Customers bolt their tools to this face at the end of a robot's wrist. It follows ISO 9409-1-40-4-M6: Ø50 pilot, Ø25 recess, four M6 and a 6 mm dowel hole on Ø40. Measured back from the tool face, a 50 × 58 × 4 mm shaft seal lies from 9 to 13 mm and a 40 × 65 × 10 mm crossed roller bearing from 15 to 25 mm, with a 0.2 mm shim ahead of it. At 25 mm a gear cup is clamped on through a 1.9 mm disc; its 3 mm boss has an 11 mm bore and six holes for M4 on Ø17. The drive peaks at 23 N m, and the load is 6 kg, up to 70 mm ahead of the face and 80 mm off its axis. Coolant mist reaches the bare face. Expect 1,500 a year.

The face can't be painted, since tools locate on it, so it is made of stainless 303, which also cuts well. Bearing, seal, tool pilot and gear cup all need one axis; that makes it a turned part with ground seats, milled afterwards for the holes.

One diameter of 49.99 mm serves as both tool pilot and seal track. Behind it the bearing's seat is 40.01 mm, and the step between them is the shoulder for the shim. That step also limits the M6 threads. They lie over the smaller diameter's edge, so I stop them at 9.5 mm to keep metal under the drill point.

The seal goes on over the tool face. A plain 0.3 mm chamfer there would start at 49.39 mm, while the free lip is about 49 mm wide, so the edge could nick the lip. I slope the edge by 0.8 mm over a length of 2 mm instead: it starts at 48.39 mm, inside the lip, and widens it at 22°. Leave no burr where the slope meets the ground track. Between slope and seal, 7 mm of the tool pilot stay straight.

At the back a stub of 10.97 mm centres the gear cup and ends 0.5 mm short of the screw heads' seat. Six M4 there hold about 35 N m by friction, against the 23 N m peak. The recess is 6 mm deep and leaves 19 mm of metal to the face that the disc bears on.

CAD program (OpenSCAD, mm):

```openscad
// Tool flange. The tool face is at z = 95 and looks along +z; distances back from it run toward smaller z.

$fn = 96;
eps = 0.01;

PITCH = [[3, 0.5], [4, 0.7], [5, 0.8], [6, 1], [8, 1.25], [10, 1.5], [12, 1.75]];  // ISO coarse threads

FLANGE_X = 95;
LEAD_IN = 0.5;
PILOT_PLAY = 0.03;
GRIP = 0.01;
SLIP = 0.01;  // play of a hub on its shaft
SHIM = 0.2;   // the middle one of the shims that are chosen on assembly
EDGE = 0.3;   // chamfer of the outer edges

// Strain-wave component set: the cup rises to its boss
CUP_LENGTH = 24.6;
CUP_BOSS_T = 3;
CUP_BORE = 11;
CUP_BOSS_CIRCLE = 17;
CUP_BOSS_SCREWS = 6;
CUP_BOSS_SCREW = 4;  // with screws of grade 12.9 and a friction of 0.12 its boss holds 35 N m

J6_SPLINE_X = 43.5;
J6_BEARING_X = 70;
J6_BOSS_X = J6_SPLINE_X + CUP_LENGTH - CUP_BOSS_T;  // the flexspline's screws bear here, and the flange's pilot ends short of them

START = J6_BOSS_X + 0.5;
PILOT_R = (CUP_BORE - PILOT_PLAY) / 2;
BEARING_R = (40 + GRIP) / 2;
BEARING_END = J6_BEARING_X + 10 + SHIM;
FLANGE_R = (50 - SLIP) / 2;
BEVEL = [0.8, 2];  // across and along; lead-in for the shaft seal: it starts below the free lip, which is about 49 wide

TOOL_CIRCLE = 40;
TOOL_SCREWS = 4;
TOOL_DOWEL_ANGLE = 45;
TOOL_RECESS = 25;
RECESS_DEPTH = 6;

module ring_of(count, circle, start = 0) {
    for (k = [0 : count - 1])
        rotate([0, 0, start + 360 * k / count])
            translate([circle / 2, 0, 0])
                children();
}

// A hole with its mouth at z = 0, and the deeper end of the drill that goes first
module drilled(d, depth, drill_d, drill_depth) {
    rotate_extrude()
        polygon([
            [0, 3],
            [d / 2, 3],
            [d / 2, -depth],
            [drill_d / 2, -depth],
            [drill_d / 2, -drill_depth],
            [0, -drill_depth - drill_d / 2 * tan(20)]
        ]);
}

module tapped(m, depth) {
    pitch = lookup(m, PITCH);
    drilled(m, depth, m - pitch, depth + 2 * pitch);
}

module reamed(d, depth) {
    drilled(d, depth, d - 0.2, depth + 1);
}

// The turned piece, with every outer edge chamfered
module blank() {
    rotate_extrude()
        polygon([
            [0, START],
            [PILOT_R - EDGE, START],
            [PILOT_R, START + EDGE],
            [PILOT_R, J6_BEARING_X],
            [BEARING_R - EDGE, J6_BEARING_X],
            [BEARING_R, J6_BEARING_X + EDGE],
            [BEARING_R, BEARING_END],
            [FLANGE_R - EDGE, BEARING_END],
            [FLANGE_R, BEARING_END + EDGE],
            [FLANGE_R, FLANGE_X - BEVEL[1]],
            [FLANGE_R - BEVEL[0], FLANGE_X],
            [0, FLANGE_X]
        ]);
}

difference() {
    blank();

    // recess
    translate([0, 0, FLANGE_X - RECESS_DEPTH])
        cylinder(d = TOOL_RECESS, h = RECESS_DEPTH + 1);

    // lead-in
    translate([0, 0, FLANGE_X - 2 * LEAD_IN])
        cylinder(r1 = TOOL_RECESS / 2 - LEAD_IN, r2 = TOOL_RECESS / 2 + LEAD_IN + eps, h = 2 * LEAD_IN + eps);

    // tool screws
    translate([0, 0, FLANGE_X])
        ring_of(TOOL_SCREWS, TOOL_CIRCLE)
            tapped(6, 9.5);

    // dowel hole
    translate([0, 0, FLANGE_X])
        ring_of(1, TOOL_CIRCLE, TOOL_DOWEL_ANGLE)
            reamed(6, 7);

    // flexspline screws
    translate([0, 0, J6_BEARING_X])
        mirror([0, 0, 1])
            ring_of(CUP_BOSS_SCREWS, CUP_BOSS_CIRCLE)
                tapped(CUP_BOSS_SCREW, 8.5);
}
```
